A spraying drone lands on two straight runners, so 120 are needed a year. Each joins the feet of two legs through plastic sleeves of 20.24 mm bore and 34 mm length, with their middles 137 mm to either side of the runner's own middle. Foam sleeves of 20 mm bore and 84 mm length go on outside them, from 155 to 239 mm, and meet the ground. A landing at 3 g with a full tank puts 216 N on each leg. On rough ground one end may take both legs' share, 431 N. Wet grass, soil and spray residue are normal.

The worst case is a landing on one tip. With 431 N at the tube's end, 83 mm beyond the leg's sleeve, the moment is 36 N m. A tube of 20 mm with 2 mm walls has a section modulus of 464 mm³ and sees 77 MPa, which G10 glass-epoxy bears with a wide margin. It also doesn't rust and takes glue well.

The 20 mm outside leaves 0.12 mm all round in the legs' sleeves for adhesive. I saw the tube to 474 mm, so that each end stops 2 mm inside its foam and no hard edge meets the ground. It has no holes: everything on it is glued, and the full section stays where the bending is greatest.

The part in build123d (millimetres):

```python
"""Skid."""

from build123d import *

HANG = (Align.CENTER, Align.CENTER, Align.MAX)
SKID_D = 20
SKID_L = 474
GEAR_WALL = 2


def turned(profile, axis=Axis.Z):
    """A solid of revolution from (radius, place along the axis) corners; the axis is Z or X."""
    with BuildPart() as piece:
        with BuildSketch(Plane.XZ):
            Polygon(*(profile if axis == Axis.Z else [(x, r) for r, x in profile]), align=None)
        revolve(axis=axis)
    return piece.part


d = SKID_D
bore = SKID_D - 2 * GEAR_WALL
start = -SKID_L / 2
end = SKID_L / 2
holes = ()
axis = Axis.X

with BuildPart() as piece:
    add(turned([(bore / 2, start), (d / 2, start), (d / 2, end), (bore / 2, end)], axis))
    for place, size, depth in holes:
        with Locations(place * Pos(0, 0, 1)):
            Cylinder(size / 2, depth + 1, align=HANG, mode=Mode.SUBTRACT)

result = piece.part
```
